This shell gives a prosthetic foot the shape that fills a right walking shoe of size 41, which leaves 264 mm of length and 90 mm at the ball, and it must come off for inspection of the springs inside. With the ground under the ankle as datum (y forward, z up), a flat spring 54 mm wide with round ends lies from y = -52 to 165, its underside at z = 22, 7 mm thick and tapered to 4 mm at heel and toe; a second spring, also 7 mm thick, lies on it with its front end at y = 143 and rises toward the ankle at 96 mm, bolted at x = ±12, y = 131 with 16 mm washers, nuts up to about z = 45 and bolt ends up to z = 47. The wearer puts 1,226 N on heel or ball, sweat and rain get in, and 1,500 shells are needed yearly.

The springs carry the wearer; the shell has to spread the load into the shoe and bend with them. Polyurethane foam does both, moulded round a two-part last. It is 260 mm long and 88 mm at its widest, with about 6 mm of foam under the spring.

It needs no fastener. The spring's toe slides into a close slot, and a 5 mm ledge then snaps over the heel, 0.2 mm above the spring. A sloped lead-in above the ledge lets the heel push past it.

The springs go in at a slant, toe first, so the roof of the room slopes at 23 degrees from the ankle opening. A 42 mm wide tunnel clears the two nuts, whose washers span 40 mm. The rim is at 71 mm, high enough to fill the shoe's heel and clear of the ankle joint. The last's toe core draws out through the opening, and the heel core strips over the soft ledge.

CAD program (CadQuery, mm):

```python
"""Foot shell."""

import math
import cadquery as cq

DRAFT = 1
FOOT_SKIN = [(-63, -8, 8, 28, 64, 2.5, 42), (-60, -20, 20, 20, 77, 2.6, 38), (-50, -29, 29, 17, 90, 3, 36), (-30, -33, 33, 16, 106, 3, 34), (10, -34, 35, 16, 118, 3, 32),
             (45, -35, 38, 16, 104, 2.8, 30), (75, -38, 41, 16, 82, 3, 29), (110, -43, 44, 16, 65, 3, 28), (140, -45, 43, 16, 53, 3, 27),
             (168, -42, 35, 17, 45, 2.8, 27), (188, -35, 18, 21, 42, 2.5, 30), (197, -24, -4, 27, 38, 2.2, 32)]
SHELL_TOP, SHELL_MOUTH, SHELL_ROOF = 71, 105, 23  # the shell's rim, the front of its opening, and the slope of its roof, along which the springs enter
NUT_TUNNEL = (42, (146, 36), (139, 46))  # width, and two (y, z) of its front over the bolts
HEEL_LEDGE, LEDGE_Z = 5, (26.2, 30, 44)  # the ledge that locks the spring's heel: its reach; underside, edge and top of its lead-in
SPRING_W = 54
SPRING_T = 7
SOLE_SPRING_Y, SOLE_SPRING_Z = (-52, 165), 22
INSTEP_END = 143


def sin(angle):
    return math.sin(math.radians(angle))


def cos(angle):
    return math.cos(math.radians(angle))


def tan(angle):
    return math.tan(math.radians(angle))


def section(row):
    """A closed outline across a body that runs along Y and is flat underneath."""
    along, a0, a1, b0, b1, fullness, widest = row
    points = []
    for k in range(32):
        turn = 270 - k * 11.25
        c, s = cos(turn), sin(turn)
        n = 4 if s < 0 else fullness
        r = (abs(c) ** n + abs(s) ** n) ** (-1 / n)
        a, b = (a0 + a1) / 2 + (a1 - a0) / 2 * r * c, widest + r * s * (b1 - widest if s > 0 else widest - b0)
        points.append(cq.Vector(a, along, b))
    return cq.Wire.assembleEdges([cq.Edge.makeSpline(points, periodic=True, parameters=list(range(33)))])


def even(rows, count=24):
    """Rows at even steps, on curves through the given ones that never overshoot."""
    steps = [math.hypot(b[0] - a[0], max(abs(v - u) for u, v in zip(a[1:5], b[1:5]))) for a, b in zip(rows, rows[1:])]
    rates = [[(v - u) / h for u, v in zip(a, b)] for a, b, h in zip(rows, rows[1:], steps)]
    slopes = [rates[0], *([2 * p * q / (p + q) if p * q > 0 else 0 for p, q in zip(a, b)] for a, b in zip(rates, rates[1:])), rates[-1]]
    out = []
    for i in range(count):
        s, k = i * sum(steps) / (count - 1), 0
        while k < len(steps) - 1 and s > steps[k]:
            s, k = s - steps[k], k + 1
        t, h = s / steps[k], steps[k]
        out.append([(1 + 2 * t) * (1 - t) ** 2 * a + t * (1 - t) ** 2 * h * p + t * t * (3 - 2 * t) * b + t * t * (t - 1) * h * q
                    for a, b, p, q in zip(rows[k], rows[k + 1], slopes[k], slopes[k + 1])])
    return out


def body(rows):
    """A smooth solid through the rows."""
    return cq.Workplane(obj=cq.Solid.makeLoft([section(row) for row in even(rows)]))


def across(points, x0, x1):
    """A side outline in (y, z), drawn out from x0 to x1."""
    return cq.Workplane("YZ", origin=(x0, 0, 0)).polyline(points).close().extrude(x1 - x0)


def turned(points):
    """An outline in (radius, z), revolved about Z."""
    return cq.Workplane("XZ").polyline(points).close().revolve(360, (0, 0, 0), (0, 1, 0))


SPRING_TOP = SOLE_SPRING_Z + SPRING_T


def shell_room():
    """The room in the foot shell: open at the ankle, with a slot for the sole spring's toe and a ledge over its heel."""
    (heel, toe), (under, edge, ramp), (wide, low, high) = SOLE_SPRING_Y, LEDGE_Z, NUT_TUNNEL
    step, centre, r = (INSTEP_END + 1, SPRING_TOP + SPRING_T + 0.3), heel + SPRING_W / 2 + HEEL_LEDGE, SPRING_W / 2
    over_springs, over_nuts = ([(y, z), (SHELL_MOUTH, z + (y - SHELL_MOUTH) * tan(SHELL_ROOF))] for y, z in (step, high))
    roof = [(toe + 1, 0), (toe + 1, under), (INSTEP_END + 2, SPRING_TOP), *over_springs, (SHELL_MOUTH + 20, 100), (-70, 100), (-70, 0)]
    ledge = (
        turned([(r + 1, under), (r + 12, under), (r + 12, ramp), (r + HEEL_LEDGE + 2, ramp), (r + 1, edge)])
        .translate((0, centre + 1, 0))
        .intersect(cq.Workplane("XY").box(100, 100, 100, centered=(True, False, False)).translate((0, centre - 100, 0)))
    )
    return (
        cq.Workplane("XY", origin=(0, (heel + toe) / 2, SOLE_SPRING_Z))
        .slot2D(toe - heel, SPRING_W, 90)
        .extrude(SHELL_TOP - SOLE_SPRING_Z + 1, taper=-DRAFT)
        .intersect(across(roof, -40, 40))
        .union(across([(low[0], under), low, *over_nuts, (SHELL_MOUTH, under)], -wide / 2, wide / 2))
        .cut(ledge)
    )


def shell_outside():
    """The foot up to the shell's rim."""
    above = cq.Workplane("XY", origin=(0, 0, SHELL_TOP)).box(400, 600, 100, centered=(True, True, False))
    return body(FOOT_SKIN).cut(above)


result = shell_outside().cut(shell_room())
```
